- Job: guards the side window of a model loader's cab and backs its clear pane.
- Datum: the window's lower rear corner; x forward, z up.
- Window corners: (0, 0), (31.5, 0), (16.5, 48), (-22, 48), (-22, 35), (-5, 24). The pane lies flush in the 1.5 mm cab side.
- M2 bolts hold roof and floor through the cab side at (-15, 51.5), (12, 51.5), (2, -3.8) and (30, -3.8).
- Room: the hull side starts 0.5 mm outside the cab side. Its front edge runs from (-2, -23) to (-11, 15). A hinge ear of 5 mm radius stands round (-27, 22). The lift arm passes 4.5 mm outside the cab side, and the bolt heads are 2 mm high.
- Load: visitors' fingers. The driver's seat must stay visible.
- Number: 600 a year, for both sides of the cab.

The guard must be thin, stiff and open. It is laser-cut from 0.8 mm 304 stainless, which with a 2 mm bolt head leaves 1.7 mm to the moving arm. Woven wire would need a separate frame; here frame and bars are one sheet.

The bars are 0.9 mm wide at a pitch of 4.5 mm. The 3.6 mm openings keep fingers out and let 64 % of each cell stay clear. Cells that the rim's inner edge would cut down to 4 mm² or less are left solid, which avoids slivers.

A rim round the window takes the four 2.2 mm bolt holes, so the bolts that hold roof and floor also hold the mesh. It also covers the pane's joint and gives glue a surface. The pane ends 0.25 mm inside the window's edge, so if the openings ran out to that edge, only bars and solid cells would touch it. The openings are therefore clipped to the window's outline drawn in by 1.5 mm, and the rim laps the pane by 1.25 mm. The rim keeps clear of the hull's edge and hinge ear, because 0.8 mm is thicker than the gap there. Being flat, one piece fits either side.

The part in build123d (millimetres):

```python
"""Window mesh. The window's lower rear corner lies at x = 103, z = 85; y = 0 is the middle of the sheet."""

from math import atan2, cos, degrees, dist, radians, sin, tan
from build123d import *

def polar(p, length, angle):
    return p[0] + length * cos(radians(angle)), p[1] + length * sin(radians(angle))


def bearing(p, q):
    return degrees(atan2(q[1] - p[1], q[0] - p[0]))


WINDOW = [(103, 85, 5), (134.5, 85, 4), (119.5, 133, 5), (81, 133, 7), (81, 120, 4), (98, 109, 10)]
MESH = [(98.5, 78, 5), (139.5, 78, 3), (120.3, 139.5, 3), (77, 139.5, 8), (77, 117.5, 5), (94.5, 106, 8)]
MESH_T = 0.8
MESH_PITCH = 4.5
MESH_BAR = 0.9
RIM_IN = 1.5  # the rim reaches so far inside the window's edge; the pane ends 0.25 inside it
ROOF_SCREWS, TUB_SCREWS = [(88, 136.5), (115, 136.5)], [(105, 81.2), (133, 81.2)]


def corners(points, closed=True):
    """Lines (a, b) and arcs (a, middle, b) round a run of corners."""
    marks, n = [], len(points)
    for k, p in enumerate(points):
        if len(p) < 3 or not closed and k in (0, n - 1):
            marks.append([p[:2]])
            continue
        before, after = bearing(points[k - 1], p), bearing(p, points[(k + 1) % n])
        turn = (after - before + 180) % 360 - 180
        hand, reach = (90 if turn > 0 else -90), p[2] * tan(radians(abs(turn)) / 2)
        start = polar(p, -reach, before)
        marks.append([start, polar(polar(start, p[2], before + hand), p[2], before - hand + turn / 2), polar(p, reach, after)])
    run = []
    for k, mark in enumerate(marks):
        run += [tuple(mark)] * (len(mark) == 3)
        if (closed or k < n - 1) and dist(mark[-1], marks[(k + 1) % n][0]) > 1e-6:
            run.append((mark[-1], marks[(k + 1) % n][0]))
    return run


def face(run):
    made = Face(Wire([Edge.make_line(*part) if len(part) == 2 else Edge.make_three_point_arc(*part) for part in run]))
    return made if made.normal_at().Z > 0 else -made


def outline(points):
    return face(corners(points))


def rings(spots, d, mode=Mode.SUBTRACT):
    with Locations(*spots):
        Circle(d / 2, mode=mode)


size = MESH_PITCH - MESH_BAR
with BuildSketch() as window:  # inside the rim
    add(outline(WINDOW))
    offset(amount=-RIM_IN)
cells = [(82.5 + MESH_PITCH * i, 86.5 + MESH_PITCH * k) for i in range(12) for k in range(11)]
with BuildSketch() as openings:
    with Locations(*cells):
        Rectangle(size, size)
    add(window.face(), mode=Mode.INTERSECT)
with BuildPart() as mesh:
    with BuildSketch(Plane.XZ):
        add(outline(MESH))
        add([f for f in openings.faces() if f.area > 4], mode=Mode.SUBTRACT)
        rings(ROOF_SCREWS + TUB_SCREWS, 2.2)
    extrude(amount=MESH_T / 2, both=True)

result = mesh.part
```
